Cover for the terminal box of a 220/380 V motor, 6,000 off a year. Work from the centre of the box's rim, outward positive.

The rim is 96 mm square with 8 mm corners. M4 threads lie at ±41.5 mm both ways, for pan-head screws 10 mm long on toothed washers 0.5 mm thick, which also earth the lid. A 2 mm rubber gasket sits on the rim and passes inside the screws; it should be squeezed to 1.6 mm, however hard the screws are tightened. Live studs end level with the rim, and need at least 5 mm of air above them. A rating plate of 56 x 36 x 0.5 mm goes on the outside. Nothing may stand more than 13 mm above the rim. Splashing water and dust are normal.

Stops in the corners, 1.6 mm high, take the screws' force metal to metal, so the gasket is always squeezed by a fifth. They lie outside the gasket's path.

The lid is 7 mm high with a 2.5 mm top. Its hollow is 4.5 mm deep; with the gap this gives 6.1 mm of air above the studs. At the corners the top steps down to 2.5 mm. A 10 mm screw then still has 10 − 2.5 − 0.5 − 1.6 = 5.4 mm in the thread, and its 3.1 mm head stays below the lid's face.

An A380 die casting forms all these levels, and the screw holes, in one shot. It conducts the earth too, once the toothed washers bite. The flat middle has room for the rating plate, which brings the total to 9.1 mm above the rim.

CAD program (FreeCAD, mm):

```python
"""Box lid. Its underside is z = 0, 1.6 mm above the box's rim; the stops reach down to the rim."""

import math
import FreeCAD as App
import Part
from FreeCAD import Vector

CLEAR = {4: 4.5, 5: 5.5, 6: 6.6, 10: 11}


def lean(depth, angle):
    return depth * math.tan(math.radians(angle))


BOX_W = 96
BOX_WALL = 3
BOX_CORNER = 8
GASKET_GAP = 1.6
LID_STOP = 84.5
BOX_BOSS_D = 10
LID_SCREW = 41.5
LID_SCREWS = [(x, y) for x in (-LID_SCREW, LID_SCREW) for y in (-LID_SCREW, LID_SCREW)]
LID_H, LID_T, LID_EAR = 7, 2.5, 2.5


def outline(points, z):
    """A closed wire at height z through (x, y, radius) points, each a rounded right-angled corner."""
    count = len(points)
    corners = []
    for i, (x, y, radius) in enumerate(points):
        before, after = points[i - 1], points[(i + 1) % count]
        p = Vector(x, y, z)
        back = Vector(before[0] - x, before[1] - y, 0).normalize()
        ahead = Vector(after[0] - x, after[1] - y, 0).normalize()
        middle = p + (back + ahead) * (radius * (1 - math.sqrt(0.5)))
        corners.append((p + back * radius, middle, p + ahead * radius))
    edges = []
    for i, (start, middle, end) in enumerate(corners):
        edges.append(Part.Arc(start, middle, end).toShape())
        edges.append(Part.LineSegment(end, corners[(i + 1) % count][0]).toShape())
    return Part.Wire(edges)


def rounded_square(x, y, z, width, radius):
    h = width / 2
    return outline([(x - h, y - h, radius), (x + h, y - h, radius), (x + h, y + h, radius), (x - h, y + h, radius)], z)


def tapered(x, y, z, width, radius, amount, angle):
    """A rounded square drawn up or down by amount, with draft: it narrows toward its end."""
    inset = lean(abs(amount), angle)
    start = rounded_square(x, y, z, width, radius)
    end = rounded_square(x, y, z + amount, width - 2 * inset, radius - inset)
    return Part.makeLoft([start, end], True, True)


def drafted(x, y, d, start, end, angle):
    """A boss or core, d across at start, that narrows toward end."""
    height = end - start
    return Part.makeCone(d / 2, d / 2 - lean(height, angle), height, Vector(x, y, start))


def fillet_top(solid, z, radius):
    return solid.makeFillet(radius, [e for e in solid.Edges if e.BoundBox.ZMin > z - 0.01])


def box_room(wall, boss_d, z=0, inset=0):
    """The opening of box, gasket and lid, round the four corner screws."""
    a = BOX_W / 2 - wall - inset
    b = LID_SCREW - boss_d / 2 - inset
    outer = 1.8 - inset
    inner = boss_d / 2 + inset
    return outline([
        (a, -b, outer), (a, b, outer), (b, b, inner),
        (b, a, outer), (-b, a, outer), (-b, b, inner),
        (-a, b, outer), (-a, -b, outer), (-b, -b, inner),
        (-b, -a, outer), (b, -a, outer), (b, -b, inner),
    ], z)


def diamond(r, z):
    return Part.makePolygon([Vector(r, 0, z), Vector(0, r, z), Vector(-r, 0, z), Vector(0, -r, z), Vector(r, 0, z)])


ear = BOX_BOSS_D - 1
lid = fillet_top(tapered(0, 0, 0, BOX_W, BOX_CORNER, LID_H, 3), LID_H, 2)

room_h = LID_H - LID_T
room_boss = ear + 2 * LID_T + 1
room = Part.makeLoft([box_room(BOX_WALL, room_boss), box_room(BOX_WALL, room_boss, room_h, lean(room_h, 5))], True, True)
lid = lid.cut(fillet_top(room, room_h, 1))

# the corners step down for the screws' heads
for x, y in LID_SCREWS:
    cx, cy = x + math.copysign(ear / 2, x), y + math.copysign(ear / 2, y)
    lid = lid.cut(tapered(cx, cy, LID_H, 2 * ear + 0.6, ear / 2, LID_EAR - LID_H, 5))

# stops for the gasket
stops = tapered(0, 0, 0, BOX_W, BOX_CORNER, -GASKET_GAP, 5)
stop_end = LID_STOP + math.sqrt(2) * lean(GASKET_GAP, 5)
stops = stops.cut(Part.makeLoft([diamond(LID_STOP, 0), diamond(stop_end, -GASKET_GAP)], True, True))
lid = lid.fuse(stops).removeSplitter()

for x, y in LID_SCREWS:
    lid = lid.cut(drafted(x, y, CLEAR[4] + 0.8, -GASKET_GAP, LID_EAR, 5))

result = lid
Part.show(result)
```
